- Function: closes the front of a furnace's sheet-metal shell and carries a graphite nozzle that is taken out at each refill.
- Reference: the axis and the front face.
- Shell: an outer tantalum sleeve of 51 mm bore ends level with the front face. Two inner tantalum sheets, 49.4 and 50.5 mm outside, end 4 mm behind it. All three stay on for good.
- Nozzle: a 41 mm body passes through, and a 53.2 mm rim rests on the front face. Three M2.5 screws hold it, on a 23 mm radius at 0°, 120° and 240°, reaching 3.7 mm behind the face.
- Behind: live heater wire from 7.3 mm back.
- Load: 130 N of pull on each screw if the valve in the nozzle sticks.
- 900 °C, 1e-10 mbar.
- Yearly need: 40.

Three tantalum sheets have to join here permanently, so the ring is tantalum too and they are welded to it. Turned from tube, it wastes little of a costly metal.

It is 50.8 mm outside, to slip into the 51 mm sleeve, and 4 mm thick, which brings its back face to the ends of the inner sheets. The 41.4 mm bore passes the nozzle with 0.2 mm all round and keeps it central.

The metal between bore and rim is only 4.7 mm wide. An M2.5 thread on the 23 mm radius leaves just over 1 mm on each side, so a larger screw wouldn't fit well. The threads go right through, which traps no gas and gives about eight turns for the 130 N pull. The screws end inside the ring's thickness, so none can reach the heater wire behind.

The part in OpenSCAD (millimetres):

```openscad
// Front ring. The back face is z = 0, and the front face is z = FRONT_T.

$fn = 96;

SHEET_PLAY = 0.2;
SLEEVE_D = 52;
SLEEVE_T = 0.5;
FRONT_T = 4;
FRONT_BORE = 41.4;
SLEEVE_BORE = SLEEVE_D - 2 * SLEEVE_T;
RIM_SCREW_R = 23;
eps = 0.01;

function circle_of(r, n, start = 0) =
    [for (k = [0 : n - 1]) r * [cos(start + 360 * k / n), sin(start + 360 * k / n)]];

RIM_SCREWS = circle_of(RIM_SCREW_R, 3);

module holes(d, places, depth) {
    for (p = places)
        translate([p[0], p[1], -eps])
            cylinder(d = d, h = depth + 2 * eps);
}

module make_tube(d, bore, length) {
    linear_extrude(length)
        difference() {
            circle(d = d);
            circle(d = bore);
        }
}

difference() {
    make_tube(SLEEVE_BORE - SHEET_PLAY, FRONT_BORE, FRONT_T);
    holes(2.5, RIM_SCREWS, FRONT_T);
}
```
